Job: anchor one end of a cable conduit in the hinge fitting of a drone's folding arm, so that folding pulls the loom out of the arm and opening pushes it back.

The fitting has a bore of 28 mm, which runs from its flat outer face through a wall 14 mm thick. Behind the wall is an open pocket, where the loom goes on. An M5 set screw comes in radially, 7 mm behind that face. The arm closes flat against the face, so stay behind it.

The conduit is slit, corrugated plastic, 18.5 mm over its ridges. Its valleys are at least 1.2 mm wide at 16.5 mm diameter. It leaves through the open face and is bent sharply to one side when the arm is folded by 120°. About 63 mm of loom moves each time, with only cable friction as load.

The anchor must come out with hand tools when an arm is changed. Spray reaches it. Make 1,200 a year.

Both push and pull have to pass into the conduit, so friction alone won't do. An internal rib, 1.2 mm wide and 16.5 mm in diameter, stands in one valley of the conduit and holds it both ways. The conduit is slit, so it closes enough to be pushed in.

The bush is turned from acetal rod, which needs no tool and doesn't chafe the conduit. It is 13 mm long and 27.9 mm in diameter, a slide fit in the 28 mm bore, and its outer end stays 0.5 mm behind the face.

A groove 6 mm wide and 25 mm in diameter takes the tip of the M5 screw. The screw locks the bush lengthwise without marking its fitting surface, and nearly 3 mm of wall remains under it.

Toward the arm the 18.7 mm bore opens to 23.7 mm, so the conduit bends over a flare when the arm folds.

CAD program (CadQuery, mm):

```python
"""Cable bush. Its rib stands in a corrugation of the conduit, and a set screw in its groove holds it in the hinge fitting. So the conduit draws the loom out of the tube as the arm folds, and pushes it back as it opens. The origin is at the middle of its length, in line with the set screw and 7 mm behind the fitting's face; z points toward the arm."""

import cadquery as cq

CABLE_BORE = 28
CONDUIT_D = 18.5
GRIP_L = 13
GRIP_RIB = (16.5, 1.2)
GRIP_GROOVE = (25, 6)

GRIP_R, GRIP_BORE, GRIP_END = CABLE_BORE / 2 - 0.05, CONDUIT_D / 2 + 0.1, GRIP_L / 2
GRIP_OUTSIDE = [(GRIP_R - 0.5, GRIP_END), (GRIP_R, GRIP_END - 0.5), (GRIP_R, 0.5 - GRIP_END), (GRIP_R - 0.5, -GRIP_END)]
GRIP_MOUTH = [(GRIP_BORE + 2.5, GRIP_END), (GRIP_BORE + 0.8, GRIP_END - 2), (GRIP_BORE, GRIP_END - 5), (GRIP_BORE, GRIP_RIB[1] - 3), (GRIP_RIB[0] / 2, GRIP_RIB[1] - 3)]
GRIP_BACK = [(GRIP_BORE + 0.5, -GRIP_END), (GRIP_BORE, 0.5 - GRIP_END), (GRIP_BORE, -3), (GRIP_RIB[0] / 2, -3)]

core, wide = GRIP_GROOVE
groove = cq.Workplane("XY").workplane(offset=-wide / 2).circle(CABLE_BORE / 2).circle(core / 2).extrude(wide)
bush = (
    cq.Workplane("XZ")
    .polyline(GRIP_OUTSIDE + GRIP_BACK + GRIP_MOUTH[::-1])
    .close()
    .revolve(360, (0, 0, 0), (0, 1, 0))
    .cut(groove)
)

result = bush
```
